- A cup that encloses a belt drive and carries the lower bearing of a hollow hub.
- Datum: hub axis at the cup's rim; x down, y front, depth into the cup.
- Lid on the rim: corners (-45, -74), (60, -74), (38, 45), (-45, 45); M3 screws at (-40, -69), (54, -69), (33.8, 40), (-40, 40); 3 mm dowels at (-41, 22), (45, -15), entering 4 mm.
- Bearing: 52 x 7, depth 55.5 to 62.5; inner ring 44.2 outside, outer ring 47.8 inside. Its inner ring is pressed on from outside. Radial load 120 N; needs 0.3 mm end float.
- Mounting plate at y = -74: M4 screws at x -30 and 41, depths 12 and 52; 7 mm cable hole at x 0, depth 8.
- Lock pin, depth 48, 10.5° from x toward y: Ø3.9, button Ø7.9; its spring rests 31.5 mm from the axis.
- Motor inside: Ø42, axis (27, -44), depth 20 to 58.
- Solvent drips. Yearly: 4,000.

The cup has an odd outline, a bearing seat, a pin guide and screw bosses. Die casting in A380 forms them all in one piece; machining then finishes the seat, rim and holes.

Walls are 3 mm, with about 1° of draft toward the rim. Only the back's outside has none, because it must lie parallel to the hub; a slide in the die forms it. The back is 5 mm thick, because the four M4 screws from the mounting plate hold in it with seven turns of thread.

The bearing seat is cast at least 0.6 mm small and bored to 52 mm. Its shoulder lies 0.3 mm below the bearing, which gives the end float. The shoulder is open to 48.4 mm, so it touches only the outer ring. Beyond it a 45 mm mouth lets a press sleeve reach the inner ring from outside, so the balls carry no pressing force.

A rib 3 mm thick guides the lock pin and seats its spring. An 8 mm hole in the outer wall guides the button. Two dowel holes in the rim line up the lid, and with it the hub's upper bearing, with this seat.

The model, in CadQuery:

```python
"""Head body. Its rim lies at z = -20, and the cup deepens toward -z."""

from math import cos, radians, sin, tan
import cadquery as cq

WALL = 3
PITCH = {2.5: 0.45, 3: 0.5, 4: 0.7, 5: 0.8, 6: 1, 8: 1.25}  # ISO metric coarse
DOWN = (0, 0, -1)
FRONT = (0, 1, 0)
PAD_FACE = 118
LEAD_HOLE = 7
PLATE_T = 8
HEAD_SCREWS = [(u, w) for u in (-32, -72) for w in (30, -41)]
HEAD_LEAD = -28
DUCT_Y = 200
HEAD_BACK = PAD_FACE + PLATE_T - DUCT_Y
HEAD_PLAN = [(-45, HEAD_BACK), (60, HEAD_BACK), (38, 45), (-45, 45)]
HEAD_SEAM = -20
HEAD_FLOOR = -86
HEAD_BACK_WALL = 5
LID_SCREWS = [(-40, HEAD_BACK + 5), (54, HEAD_BACK + 5), (33.8, 40), (-40, 40)]
LID_DOWELS, LID_DOWEL = [(-41, 22), (45, -15)], (3, 8)  # keep the two bearing seats in line
BEARING_D = 52
BEARING_B = 7
LOWER_BEARING, END_FLOAT = HEAD_FLOOR + 3.5, 0.3  # the float keeps body and lid from nipping the bearings
LOCK_ANGLE = 10.5
LOCK_Z = -68
LOCK_GUIDE = (28.5, 31.5)


def rod(start, end, d, draft=0):
    """A round from start, where it is d across, that widens toward end by draft degrees."""
    start = cq.Vector(*start)
    way = cq.Vector(*end) - start
    if not draft:
        return cq.Solid.makeCylinder(d / 2, way.Length, start, way)
    return cq.Solid.makeCone(d / 2, d / 2 + way.Length * tan(radians(draft)), way.Length, start, way)


def outline(points, radius, inset=0):
    """A polygon, set in by inset, with rounded corners."""
    wire = cq.Wire.makePolygon([cq.Vector(*p) for p in points], close=True)
    if inset:
        wire = wire.offset2D(-inset, "intersection")[0]
    return wire.fillet2D(radius, wire.Vertices())


def drafted(section, height, draft):
    """A solid that rises by height from a level section and narrows by draft degrees."""
    end = section.offset2D(-abs(height) * tan(radians(draft)), "intersection")[0]
    return cq.Solid.makeLoft([section, end.moved(cq.Location((0, 0, height)))])


def drill(body, at, along, d, depth, tap=None, tap_depth=0):
    """Takes a drilled or tapped hole out of the body."""
    r = d / 2
    mouth = [(tap / 2, 0), (tap / 2, tap_depth), (r, tap_depth)] if tap else [(r, 0)]
    section = [(0, 0), *mouth, (r, depth), (0, depth + 0.6 * r)]
    tool = cq.Workplane("XZ").polyline(section).close().revolve(360, (0, 0, 0), (0, 1, 0))
    return body.cut(tool.val().moved(cq.Plane(at, normal=along).location))


def drill_tapped(body, at, along, m, length):
    return drill(body, at, along, round((m - PITCH[m]) * 20) / 20, length + 2 * PITCH[m], m, length)


LOCK_WAY = cq.Vector(cos(radians(LOCK_ANGLE)), sin(radians(LOCK_ANGLE)), 0)
LOCK_MOUTH = LOCK_WAY * 46 + cq.Vector(0, 0, LOCK_Z)
BODY_MOUTH, BODY_RELIEF, DOWEL_DEPTH = 45, 48.4, LID_DOWEL[1] / 2 + 1.2  # the press's sleeve reaches the inner ring through the mouth


def head_body(inset):
    """The cup's outside, whose flat back lies on the mounting plate, or the room in it."""
    back = HEAD_BACK + (HEAD_BACK_WALL - WALL if inset >= WALL else 0 if inset else -6)
    slope = (HEAD_PLAN[1][0] - HEAD_PLAN[2][0]) / (HEAD_PLAN[2][1] - HEAD_BACK)
    plan = [(HEAD_PLAN[0][0], back), (HEAD_PLAN[1][0] + slope * (HEAD_BACK - back), back), *HEAD_PLAN[2:]]
    section = outline(plan, 3.5, inset).moved(cq.Location((0, 0, HEAD_SEAM)))
    body = cq.Workplane(obj=drafted(section, HEAD_FLOOR - HEAD_SEAM + inset, 1.2 if inset else 1))
    body = body.faces("<Z").edges().fillet(1.5)
    if not inset:
        behind = cq.Workplane(origin=(0, HEAD_BACK - 10, 0)).box(300, 20, 300)
        body = body.cut(behind)
    return body


def corner_bosses(z0, z1, draft):
    bosses = []
    for x, y in LID_SCREWS:
        square = cq.Workplane(origin=(x + 7 * x / abs(x), y + 7 * y / abs(y), z0)).rect(20, 20).val()
        bosses.append(drafted(square.fillet2D(2.9, square.Vertices()), z1 - z0, -draft))
    return bosses + [rod((*p, z0), (*p, z1), 6.5, draft) for p in LID_DOWELS]


# guides the lock pin
guide = (
    cq.Workplane(origin=(0, 0, LOCK_Z + 6))
    .transformed(rotate=(0, 0, LOCK_ANGLE))
    .center(sum(LOCK_GUIDE) / 2, 0)
    .rect(LOCK_GUIDE[1] - LOCK_GUIDE[0] - 0.4, 13)
    .val()
)

room = head_body(WALL)
for boss in [
    *corner_bosses(HEAD_SEAM, HEAD_FLOOR, 1.2),
    rod((0, 0, LOWER_BEARING + BEARING_B), (0, 0, HEAD_FLOOR), BEARING_D + 7, 3),
    drafted(guide, HEAD_FLOOR - LOCK_Z - 6, -1.9),
]:
    room = room.cut(boss)

body = (
    head_body(0)
    .cut(room)
    .cut(rod((0, 0, LOWER_BEARING), (0, 0, LOWER_BEARING - 1), BODY_RELIEF))
    .cut(rod((0, 0, LOWER_BEARING), (0, 0, HEAD_FLOOR), BODY_MOUTH))
    .cut(rod((0, 0, LOWER_BEARING - END_FLOAT), (0, 0, HEAD_SEAM), BEARING_D))
)

for p in LID_SCREWS:
    body = drill_tapped(body, (*p, HEAD_SEAM), DOWN, 3, 9.5)
for u, w in HEAD_SCREWS:
    body = drill_tapped(body, (-w, HEAD_BACK, u), FRONT, 4, 8)
body = drill(body, (0, HEAD_BACK, HEAD_LEAD), FRONT, LEAD_HOLE, 8)
body = drill(body, LOCK_MOUTH, LOCK_WAY * -1, 8, 7)
body = drill(body, LOCK_MOUTH, LOCK_WAY * -1, 4, 19)
for p in LID_DOWELS:
    body = drill(body, (*p, HEAD_SEAM), DOWN, LID_DOWEL[0], DOWEL_DEPTH)

result = body
```
